- Body of a fan-cooled 0.37 kW motor: holds the stator and sheds about 155 W.
- Datum: front face, on the axis.
- Stator: steel, 102.09 mm outside, at 17 to 92, fitted from the rear; 3 mm locking pin at 63, 7.5° from the top.
- End shields: 101.96 mm spigots, 4 mm long, at 0 and 110; M5 screws at 61 mm radius, at the top and 120° to each side.
- Terminal box on top: seat 71 mm above the axis, centred at 73; M4 screws 23.5 mm fore and aft, 20.5 mm to each side; sealed by a 69 x 59 gasket.
- Six leads with M4 ring terminals rise from the winding at 98, 10.5 mm to each side.
- Fan cowl: 140 mm inside, mouth at 109, blowing forward. No finger may get in.
- Also needed: places for a rating plate and an earth screw.
- Hosed down. 5,000 a year.

Shedding 155 W from a small body calls for fins and a metal that conducts, and 5,000 a year justifies a die: A380, die-cast. Four slides form the outside, so the fins follow their pulls, level at the sides and upright above and below. They reach 66 mm radius at 8.5 mm pitch, inside the cowl's air stream. Two extra low fins narrow the gaps at its mouth.

The wall is 4 mm round a 102 mm bore. Heated by 150 K, the bore opens by 0.33 mm and drops over the stator, which stops at a collar 2.5 mm wide. A lead-in at the rear guides it. In service the warm aluminium loosens again, so a drilled hole takes the pin.

Lugs at each end give the M5 threads 12 mm of depth. A hollow plinth carries the box, and two cored windows, 11 x 9 mm, pass the leads with their terminals on. Short pads between fins take the plate and the earth screw. Paint protects the outside.

The model, in CadQuery:

```python
"""Frame: z runs back along the axis from the front face, and x points up.

Stations (_X) count from a point 192 mm ahead of that face.
"""

import math
import cadquery as cq

DIE_DRAFT = 2
PITCH = {4: 0.7, 5: 0.8}
BORE_LEAD = 1
BORE_ANGLE = 30
RIVET_DEPTH = 5
TAP_DEPTH = {4: 10.5, 5: 12}  # blind threads; the drill goes three pitches further
FRAME_X = 192
LUG_R = 61
LUG_ANGLES = (0, 120, 240)
FRAME_L, FRAME_D, STATOR_D = 110, 110, 102
COLLAR_D, COLLAR_W = 100, 2.5  # a collar in the bore stops the stator
FIN_R, FIN_PITCH, FIN_TIP, FIN_BEVEL = 66, 8.5, 1.6, 18
SIDE_FINS, LOW_FINS = 6, 2  # each way from the middle one
GUARD_FIN = (LOW_FINS + 1) * FIN_PITCH  # hangs from the lowest side fin and keeps a finger out of the cowl
TOP_FINS, TOP_FIN_END, TOP_FIN_R = (12, 20), 34, 4
LUG_W, LUG_TOP, LUG_SIDE, LUG_SPANS = 10, 67, 58.5, [(-2, 17), (FRAME_L - 17, FRAME_L + 2)]
PAD_UP, PAD_ROOT, PAD_RIVET_D = 4.5 * FIN_PITCH, 34, 2.5  # pads stand between two fins, above and below the axis
LABEL_Y, LABEL_FROM, LABEL_TO, LABEL_PADS = 53, 36, 100, (53, 89)  # seat of the motor's rating plate
EARTH_PAD_Z, EARTH_PAD_Y = 88, 57
PAD_L = 8  # the pads are short, so that the die casting has no lump there
BOX_X, PLINTH_TOP, PLINTH = 265, 71, (69, 59)
PLINTH_ROOT, PLINTH_R, PLINTH_DRAFT, PLINTH_SIDE, PLINTH_RIVETS = 40, 4, 2, 32.5, [(-30, 57.5), (30, 57.5)]
PLINTH_WALL, PLINTH_BOSS, PLINTH_FILL = 3, 4.7, 1.5
PLINTH_DEPTH = 30
LEAD_Z, LEAD_Y, LEAD_WINDOW = 98, 10.5, (11, 9)  # cored over the winding head; the leads pass with their terminals on
PLINTH_Z = BOX_X - FRAME_X
PLINTH_FACE = cq.Plane(origin=(PLINTH_TOP, 0, PLINTH_Z), xDir=(0, 0, 1), normal=(1, 0, 0))
STACK_X = 209
SLOTS = 24
SLOT_ANGLE = 180 / SLOTS  # half the pitch of the stator's slots, so that the pin stands over a tooth
PIN_X = 255
PIN_D = 3
PIN_L = 10
COWL_D = 142
BOX_SCREWS = [(u, v) for u in (-23.5, 23.5) for v in (-20.5, 20.5)]


def tan(degrees):
    return math.tan(math.radians(degrees))


def polar(radius, degrees):
    return radius * math.cos(math.radians(degrees)), radius * math.sin(math.radians(degrees))


def prism(face, u, v, start, height, taper, radius=0):
    """A block over the spans u and v of a face, narrowing by the taper."""
    sketch = cq.Sketch().rect(u[1] - u[0], v[1] - v[0])
    if radius:
        sketch = sketch.vertices().fillet(radius)
    place = cq.Location((sum(u) / 2, sum(v) / 2, start))
    return cq.Workplane(face).placeSketch(sketch.moved(place)).extrude(height, taper=taper)


def centred(size):
    return [(-length / 2, length / 2) for length in size]


def to_wall(place, radius):
    """The span of a screw boss that runs out into the wall of a box."""
    return sorted((place - math.copysign(1, place) * radius, 2 * place))


def turned(profile):
    """A solid of revolution about z through (r, z)."""
    return cq.Workplane("XZ").polyline(profile).close().revolve(360, (0, 0, 0), (0, 1, 0))


def drilled(d, depth):
    """A blind hole down from z = 0, with the drill's point."""
    return turned([(0, 0), (d / 2, 0), (d / 2, -depth), (0, -depth - d / 2 / tan(70))])


def tapped(d):
    """A blind thread down from z = 0; its core hole goes three pitches further."""
    depth, core = TAP_DEPTH[d], (d - PITCH[d]) / 2
    deep = depth + 3 * PITCH[d]
    return turned([(0, 0), (d / 2, 0), (d / 2, -depth), (core, -depth), (core, -deep), (0, -deep - core / tan(70))])


def holes(tool, workplane, points):
    """Copies of a hole at points of a workplane."""
    return workplane.pushPoints(points).eachpoint(lambda place: tool.val().moved(place), True)


def rib(middle, thickness, root, tip, start, end, bevel=0, radius=0):
    """A drafted rib that stands out along x from root to tip at y = middle; its front runs back by the bevel."""
    slack = (tip - root) * tan(DIE_DRAFT)
    front, back = start + slack + bevel, end - slack
    side = (
        cq.Workplane("XZ", origin=(0, FIN_R, 0))
        .polyline([(root, start), (tip, front), (tip, back), (root, end)])
        .close()
        .extrude(2 * FIN_R)
    )
    if radius:
        for z, r in ((front, 3 * radius), (back, radius)):
            side = side.edges(cq.selectors.NearestToPointSelector((tip, 0, z))).fillet(r)
    return (
        cq.Workplane("XY", origin=(0, 0, start))
        .polyline([
            (root, middle - thickness / 2 - slack),
            (tip, middle - thickness / 2),
            (tip, middle + thickness / 2),
            (root, middle + thickness / 2 + slack),
        ])
        .close()
        .extrude(end - start)
        .intersect(side)
    )


def fin(offset, start=0, end=FRAME_L + 2, radius=0):
    root, tip = (math.sqrt(r**2 - offset**2) for r in (FRAME_D / 2 - 2, FIN_R))
    return rib(offset, FIN_TIP, root, tip, start, end, FIN_BEVEL * (start == 0), radius)


def together(ribs, angle=0):
    """Several ribs, turned about z."""
    return cq.Workplane("XY").newObject([r.val() for r in ribs]).rotate((0, 0, 0), (0, 0, 1), angle)


def plinth_room():
    """The hollow under the terminal box, with four screw bosses; the corners are filled, to carry the gasket."""
    inner = [size - 2 * PLINTH_WALL for size in PLINTH]
    inward = cq.Plane(origin=(PLINTH_TOP, 0, PLINTH_Z), xDir=(0, 0, 1), normal=(-1, 0, 0))
    room = prism(inward, *centred(inner), 0, PLINTH_DEPTH, DIE_DRAFT, 3)
    for u, v in BOX_SCREWS:
        boss = (u - PLINTH_BOSS, u + PLINTH_BOSS), to_wall(v, PLINTH_BOSS)
        corner = to_wall(u, 0), to_wall(v, -PLINTH_FILL)
        room = room.cut(prism(PLINTH_FACE, *boss, -PLINTH_DEPTH, PLINTH_DEPTH, 1.3, 4.5))
        room = room.cut(prism(PLINTH_FACE, *corner, -PLINTH_DEPTH, PLINTH_DEPTH, 1.3))
    return (
        room
        .cut(cq.Workplane("XY").circle(FRAME_D / 2).extrude(FRAME_L))
        .cut(rib(0, LUG_W, STATOR_D / 2, LUG_TOP, *LUG_SPANS[1]))
    )


def frame_outside():
    """Level fins on both sides, upright ones above and below, three lugs at each end, and the plinth."""
    front, rise = PLINTH_Z - PLINTH[0] / 2, PLINTH_TOP - PLINTH_ROOT

    # drawn along x, then turned to each side
    side = [fin(i * FIN_PITCH) for i in range(-SIDE_FINS, SIDE_FINS)]
    side += [fin(SIDE_FINS * FIN_PITCH, 0, front - 3), fin(SIDE_FINS * FIN_PITCH, FRAME_L - 4)]  # broken by the plinth
    side += [rib(polar(LUG_R, LUG_ANGLES[1])[0], LUG_W, 38, LUG_SIDE, *span) for span in LUG_SPANS]
    side = together(side, -90)

    low = [fin(i * FIN_PITCH) for i in range(-LOW_FINS, LOW_FINS + 1)]
    guard = FIN_TIP, SIDE_FINS * FIN_PITCH, math.sqrt(FIN_R**2 - GUARD_FIN**2), FIN_BEVEL / 2, FRAME_L + 2, FIN_BEVEL / 2
    low += [rib(s * GUARD_FIN, *guard) for s in (-1, 1)]

    top = [fin(s * offset, 0, TOP_FIN_END, TOP_FIN_R) for s in (-1, 1) for offset in TOP_FINS]
    top += [rib(0, LUG_W, STATOR_D / 2, LUG_TOP, *span) for span in LUG_SPANS]

    plinth = centred([size + 2 * rise * tan(PLINTH_DRAFT) for size in PLINTH])
    label = (
        cq.Workplane("XY", origin=(PAD_UP - FIN_PITCH, LABEL_Y, LABEL_FROM))
        .box(FIN_PITCH, FIN_R - LABEL_Y, LABEL_TO - LABEL_FROM, centered=False)
    )
    pads = [rib(-PAD_UP, FIN_PITCH, PAD_ROOT, LABEL_Y, z - PAD_L / 2, z + PAD_L / 2) for z in LABEL_PADS]
    pads.append(rib(PAD_UP, FIN_PITCH + 1, PAD_ROOT, EARTH_PAD_Y, EARTH_PAD_Z - PAD_L / 2, EARTH_PAD_Z + PAD_L / 2))

    return (
        cq.Workplane("XY").circle(FRAME_D / 2).extrude(FRAME_L)
        .union(side)
        .union(side.mirror("XZ"))
        .union(together(low, 180))
        .union(together(top))
        .union(prism(PLINTH_FACE, *plinth, -rise, rise, PLINTH_DRAFT, PLINTH_R))
        .cut(label)
        .union(together(pads, 90))
        .intersect(cq.Workplane("XY").circle(COWL_D).extrude(FRAME_L))
        .cut(plinth_room())
    )


COLLAR_Z = STACK_X - FRAME_X
FRAME_BORE = [(d / 2, z) for d, z in (  # from the rear: lead-in, stator seat, collar, and the seat of the front shield's spigot
    (STATOR_D + 2 * BORE_LEAD * tan(BORE_ANGLE), FRAME_L), (STATOR_D, FRAME_L - BORE_LEAD), (STATOR_D, COLLAR_Z),
    (COLLAR_D, COLLAR_Z), (COLLAR_D, COLLAR_Z - COLLAR_W), (STATOR_D, COLLAR_Z - COLLAR_W), (STATOR_D, 0))]

frame = frame_outside()

# two windows for the leads
for s in (-1, 1):
    window = cq.Plane(origin=(FRAME_D / 2, s * LEAD_Y, LEAD_Z), xDir=(0, 0, 1), normal=(-1, 0, 0))
    frame = frame.cut(prism(window, *centred(LEAD_WINDOW), 0, 10, DIE_DRAFT, 2.5))

frame = frame.cut(turned([(0, FRAME_L), *FRAME_BORE, (0, 0)]))

# threads in the lugs, at both ends
lugs = [polar(LUG_R, angle) for angle in LUG_ANGLES]
front_end = cq.Plane(origin=(0, 0, 0), xDir=(1, 0, 0), normal=(0, 0, -1))
frame = frame.cut(holes(tapped(5), cq.Workplane(front_end), lugs))
frame = frame.cut(holes(tapped(5), cq.Workplane("XY", origin=(0, 0, FRAME_L)), lugs))

# threads for the terminal box and the earth screw
frame = frame.cut(holes(tapped(4), cq.Workplane(PLINTH_FACE), BOX_SCREWS))
frame = frame.cut(holes(tapped(4), cq.Workplane("ZX", origin=(0, EARTH_PAD_Y, 0)), [(EARTH_PAD_Z, -PAD_UP)]))

# rivets of the rating plate and on the side of the plinth
rivet = drilled(PAD_RIVET_D, RIVET_DEPTH)
frame = frame.cut(holes(rivet, cq.Workplane("ZX", origin=(0, LABEL_Y, 0)), [(z, PAD_UP) for z in LABEL_PADS]))
frame = frame.cut(holes(rivet, cq.Workplane("ZX", origin=(0, PLINTH_SIDE, PLINTH_Z)), PLINTH_RIVETS))

# the stator's pin, on the core's outside
pin = (
    cq.Workplane("YZ", origin=(STATOR_D / 2 - 1, 0, PIN_X - FRAME_X))
    .circle(PIN_D / 2)
    .extrude(PIN_L + 1)
    .rotate((0, 0, 0), (0, 0, 1), SLOT_ANGLE)
)
frame = frame.cut(pin)

result = frame
```
